- Job: one of three posts that hold a guard plate upright behind a test head hinge, where people walk past.
- Datum: top of the frame's rear rail, a steel tube 40 mm wide with 6 mm corners.
- The guard is aluminium, 910 × 585 × 5 mm. Its lower edge is 8 mm above the datum and its upper edge 593 mm. It lies against the post's front face, 18 mm behind the rail's front edge.
- The guard has 6 mm holes on the post's centre line at heights of 228, 378 and 578 mm.
- Load: a 200 N push at the guard's upper corner, which puts about 223 N on the nearest post.
- Indoors, clean room. 180 a year.

A push at the top makes this a cantilever, so the foot decides the section. I take 50 × 12 mm S235 flat bar, welded to the rail. The foot sees 223 × 593 / (50 × 12² / 6) = 110 MPa, against a yield of 235. The top gives about 10 mm, which a guard can do.

The bar is 590 mm long and ends 3 mm below the guard's edge, so it doesn't show from the front. Its 12 mm thickness also takes three M5 threads directly, and nobody has to hold nuts behind the plate. Sawing, drilling in a jig and tapping are all it needs. It is powder coated with the frame.

The part in CadQuery (millimetres):

```python
"""Upright."""

import cadquery as cq

FLOOR_Z, FLOOR_T = 70, 12
DECK_Z = FLOOR_Z + FLOOR_T
REAR_RAIL_H = 50
UPRIGHT_W, UPRIGHT_H, UPRIGHT_LENGTH = 50, 12, 590
UPRIGHT_Z = DECK_Z + REAR_RAIL_H
REAR_SCREW_ZS = (360, 510, 710)
REAR_SCREW_D = 5

holes = (
    cq.Workplane("XZ")
    .pushPoints([(0, z - UPRIGHT_Z) for z in REAR_SCREW_ZS])
    .circle(REAR_SCREW_D / 2)
    .extrude(UPRIGHT_H, both=True)
)

result = (
    cq.Workplane("XY")
    .rect(UPRIGHT_W, UPRIGHT_H)
    .extrude(UPRIGHT_LENGTH)
    .cut(holes)
)
```
